A thin comb that moulds sample pockets in a gel needs a stiff back for fingers to hold. The blade is 3 mm thick at its top edge and keeps that thickness for 14 mm downwards; below that it is thinned for the teeth. Its ears run out into slots in the tray's sides, and those sides stand 200 mm apart and slightly higher than the blade, so whatever is added must drop between them. The comb is lifted with under 3 N, meets warm agarose now and then, and is rinsed with detergent or dilute bleach. Three combs go with every tank, so 1,200 backs are needed a year.

Stock edge channel for 3 mm sheet already has the right shape, so the only work is a saw cut. In ABS it can be bonded to the blade and stands the washing.

The channel is 3.1 mm wide inside, which leaves 0.1 mm for the bond, and its walls are 1.6 mm thick. It is 11 mm high and covers the top 9.4 mm of the blade, so it stays clear of the thinned part. Its two flanges add 9.4 x (6.3³ - 3.1³) / 12 = 172 mm⁴ against sideways bending, where the blade's own 14 mm band has 32 mm⁴.

Sawn to 195 mm, it drops between the tray's sides with 2.5 mm to spare at each end. The back's outer edges are rounded to 1 mm, which suits the fingers.

CAD program (CadQuery, mm):

```python
"""Comb spine. Stock edge channel along x, open to -y; the outside of its back lies on y = 0."""

import cadquery as cq

CEMENT = 0.1                              # play of the blade in the channel, for the bond
BLADE_T = 3
SPINE_L, SPINE_H, SPINE_WALL, SPINE_R = 195, 11, 1.6, 1      # shorter than the row of teeth, which leads it in
SPINE_T = BLADE_T + CEMENT + 2 * SPINE_WALL

channel = (
    cq.Workplane("XY")
    .box(SPINE_L, SPINE_H, BLADE_T + CEMENT, centered=(True, False, True))
    .translate((0, -SPINE_H - SPINE_WALL, 0))
)

spine = (
    cq.Workplane("XY")
    .box(SPINE_L, SPINE_H, SPINE_T, centered=(True, False, True))
    .translate((0, -SPINE_H, 0))
    .edges("|X and >Y")
    .fillet(SPINE_R)
    .cut(channel)
)

result = spine
```
